This hollow shaft carries the rotor of a robot's wrist joint and drives its strain wave gear at 3,030 rpm, with up to 0.57 N m.

Heights are from the end face of the gear hub's 23 h5 pilot.
- Gear hub: pilot 2.5 mm long; four M2.5 screws on an 18.5 mm circle stand 5.5 mm out of its face.
- Rubbing seal, 25 mm: 13 to 17 mm.
- Ball bearings 25 × 37 × 7: 18 to 25 and 49 to 56 mm, the second behind a loose 5 mm spacer.
- Magnet ring, bore 26 mm, bonded: 30 to 44 mm.
- Brake clutch: discs with 20.3 mm bores from 58 mm up. Two of them, 18.75 mm across their flats, must not turn on the shaft.
- Clutch nut M20 × 0.5, which seats on the shaft's end at 67.7 mm.
- A still tube inside: 13.5 mm up to 9.5 mm height, 15 mm above.
- 1,800 a year.

The seal lip rubs at 3,030 rpm, so its track must be hard. 42CrMo4 can be hardened just there, and the journals are then ground to 25.01 mm for the bearings.

The gear's screws decide the front end. Behind them the bore is 16 mm, and M2.5 holes on an 18.5 mm circle would just touch it. For the first 8.5 mm I narrow the bore to 14 mm, which leaves 1 mm of wall and still clears the 13.5 mm tube. A ground recess, 2 mm deep, centres the gear hub.

One collar, 28.4 mm across, serves as stop for the front bearing on one side and for the magnet ring on the other. The ring's seat is 25.96 mm, with room for adhesive. Grooves 0.25 mm deep let the grinding wheel run out.

At 58 mm the shaft steps down to 20 mm, which gives the clutch its shoulder. Two flats 18.6 mm apart key the discs, and the M20 × 0.5 thread runs down from the end.

The model, in FreeCAD:

```python
"""Small motor shaft. The brief's heights start at z = -45 here, and run the same way up."""

import math
import FreeCAD as App
import Part
from FreeCAD import Vector

PLAY = 0.02  # on the radius of a small pilot or a bonded seat
TIGHT = 0.005  # on the radius of a ground journal, k5
JOINT_GAP = 0.5  # between a barrel and what it turns
LEAD = 0.5  # lead-in chamfer
BREAK = 0.3  # small chamfer
PITCH = {2.5: 0.45, 3: 0.5, 4: 0.7, 5: 0.8, 6: 1, 8: 1.25}
DRILL_POINT = math.tan(math.radians(20))  # the slope that a drill of 140 degrees leaves
BOARD_PILLAR = 15  # the board has pillars of its own, clear of the cap's
PLATE_T, BEARING_W = 6, 7
SEAL_W = 4
PILOT = 2
RUN_GAP = 0.5
CAM_SCREW_L, CAM_WALL = 16, 8.5  # the wave generator's screws, and how far the shaft's wall is thick for them
SHIM_T = 1
RELIEF = 0.25
RELIEF_W = 1
NUT_WEB = 1.5
RING_T, RING_GAP = 2, 1.3  # encoder rings and their distance from the board (0.4 over the chips)

# The small joint's sizes. z is its axis, from the middle of the branch toward the cap; the branch points along x.
mouth = -59
# Strain wave gear, silk-hat unit of size 14 with its crossed roller bearing
ring_w, roller_w, hat_t = 8, 13.5, 2
cam_screw, cam_circle, cam_web, cam_bore = 2.5, 9.25, 10.5, 7
# Frameless motor 50 x 14, sealed bearings 61805
rotor_bore, stack = 13, 14
journal_r, shaft_bore = 12.5, 8
tail_r, flat_r = 10, 9.3
# Heights, from the output end up
face = mouth - JOINT_GAP
ring_z = face + 4
roller_z = ring_z + ring_w
hat_z = roller_z + roller_w
front_z = hat_z + hat_t
seal_z = front_z
bearing_z = seal_z + SEAL_W + SHIM_T
stack_z = bearing_z + BEARING_W + 5
shoulder_z = stack_z + stack
rear_z = shoulder_z + 7.5
deck_z, journal_z = rear_z + PLATE_T, shoulder_z
clutch_z, board_z = deck_z + 0.5, deck_z + BOARD_PILLAR
shaft_z, tail_z = roller_z + RUN_GAP, board_z - RING_GAP - RING_T - NUT_WEB
cam_z = shaft_z + PILOT
cam_pilot = journal_r - 1


def polar(r, angle, z=0):
    return Vector(r * math.cos(math.radians(angle)), r * math.sin(math.radians(angle)), z)


def spaced(count, first=0):
    return [first + 360 * k / count for k in range(count)]


def contour(corners):
    """Points of a closed outline, given as radius and height. A corner's third number is its chamfer."""
    points = []
    for before, here, after in zip(corners[-1:] + corners[:-1], corners, corners[1:] + corners[:1]):
        p, size = Vector(here[0], 0, here[1]), here[2] if len(here) > 2 else 0
        if size > 0:
            a = (Vector(before[0], 0, before[1]) - p).normalize()
            b = (Vector(after[0], 0, after[1]) - p).normalize()
            points += [p + a * size, p + b * size]
        else:
            points.append(p)
    return points


def section(corners):
    points = contour(corners)
    return Part.Face(Part.makePolygon(points + points[:1]))


def drill(shape, places, d, depth):
    for place in places:
        shape = shape.cut(Part.makeCylinder(d / 2, depth, place))
    return shape


def tap_blind(shape, places, size, depth):
    shape = drill(shape, places, size, depth)
    return drill(shape, places, size - PITCH[size], depth + 2 * PITCH[size])


def motor_shaft_section():
    front, rear, seat, collar, tail = bearing_z + BEARING_W, journal_z, rotor_bore - PLAY, rotor_bore + 1.2, tail_r
    journal, relief = journal_r + TIGHT, journal_r - RELIEF
    socket = [
        (shaft_bore, cam_z + CAM_WALL),
        (cam_bore, cam_z + CAM_WALL - DRILL_POINT * (shaft_bore - cam_bore)),
        (cam_bore, cam_z),
        (cam_pilot, cam_z),
        (cam_pilot, shaft_z, BREAK),
    ]
    front_relief = [(journal, front - RELIEF_W), (relief, front - RELIEF_W), (relief, front)]
    middle = [(collar, front), (collar, stack_z), (seat, stack_z), (seat, rear - 2 * LEAD)]
    rear_relief = [(journal, rear), (relief, rear), (relief, rear + RELIEF_W), (journal, rear + RELIEF_W)]
    return [*socket, (journal, shaft_z, LEAD), *front_relief, *middle, *rear_relief, (journal, clutch_z, BREAK),
            (tail, clutch_z), (tail, tail_z, BREAK), (shaft_bore, tail_z, BREAK)]


piece = section(motor_shaft_section()).revolve(Vector(0, 0, 0), Vector(0, 0, 1), 360)

for x in (flat_r, -flat_r - 2):  # flats for the thrust washers
    piece = piece.cut(Part.makeBox(2, 2 * tail_r, tail_z - clutch_z, Vector(x, -tail_r, clutch_z)))

piece = tap_blind(piece, [polar(cam_circle, a, cam_z) for a in spaced(4)], cam_screw, CAM_SCREW_L - cam_web + 1)

result = piece.removeSplitter()
Part.show(result)
```
